To sweep floating leaves into a pool skimmer's basket, a wheel turns at 68 rpm across its mouth, with the water 21 mm below the axis. The boat moves at 0.17 to 0.25 m/s and the blades should about keep pace. The wheel runs between two bushes whose inner ends are 204.6 mm apart, on two 4 mm knurled steel axles that reach 12.3 mm inward from those ends. One of them drives it with up to 0.15 N m when leaves jam. The water is chlorinated, and a chlorine tablet lies close by. 60,000 wheels are needed a year.

At 68 rpm a radius of 34 mm gives 0.24 m/s at the tips, close to the boat's top speed, and a dip of 13 mm. A jam at the torque limit then loads a tip with 0.15 / 0.034 = 4.4 N.

PP bears the chlorine and suits moulding. I choose four vanes because of the mould: two lie in its parting plane and two along its pull, so two halves form them all. Six vanes would leave undercuts between them. Each vane tapers from 2.8 mm at the axis to 1.6 mm at the tip, which gives the draft.

The wheel is 204 mm long over its hubs, with 0.3 mm free at each end. Each hub is 8.4 mm across and runs out in a cone along the vanes. Its bore is 3.96 mm and 13 mm deep, so the knurled axle presses in without touching the bottom. A pin from each end forms it.

The model, in CadQuery:

```python
"""Paddle wheel. Four vanes in a cross, with a hub for a stub axle at each end; the axis is x."""

import cadquery as cq

WHEEL_R = 34
WHEEL_X = 102
VANES = 4
SHAFT = 4

vane = (
    cq.Workplane("YZ")
    .polyline([(-1.4, 0), (-0.8, WHEEL_R), (0.8, WHEEL_R), (1.4, 0)])
    .close()
    .extrude(WHEEL_X, both=True)
)
ends = (
    cq.Workplane("XZ")
    .polyline([
        (WHEEL_X - 1.5, -WHEEL_R - 1), (WHEEL_X - 0.5, 0), (WHEEL_X - 1.5, WHEEL_R + 1),
        (-WHEEL_X + 1.5, WHEEL_R + 1), (-WHEEL_X + 0.5, 0), (-WHEEL_X + 1.5, -WHEEL_R - 1),
    ])
    .close()
    .extrude(40, both=True)
)
hub = (
    cq.Workplane("XY")
    .polyline([(WHEEL_X - 16, 0), (WHEEL_X - 16, 1), (WHEEL_X - 12, 4.2), (WHEEL_X, 4.2), (WHEEL_X, 0)])
    .close()
    .revolve(360, (0, 0, 0), (1, 0, 0))
)
bore = cq.Workplane("YZ", origin=(WHEEL_X, 0, 0)).circle((SHAFT - 0.04) / 2).extrude(-13)

wheel = vane
for k in range(1, VANES):
    wheel = wheel.union(vane.rotate((0, 0, 0), (1, 0, 0), 360 / VANES * k))
wheel = wheel.intersect(ends)
wheel = wheel.union(hub).union(hub.mirror("YZ"))
wheel = wheel.cut(bore).cut(bore.mirror("YZ"))

result = wheel
```
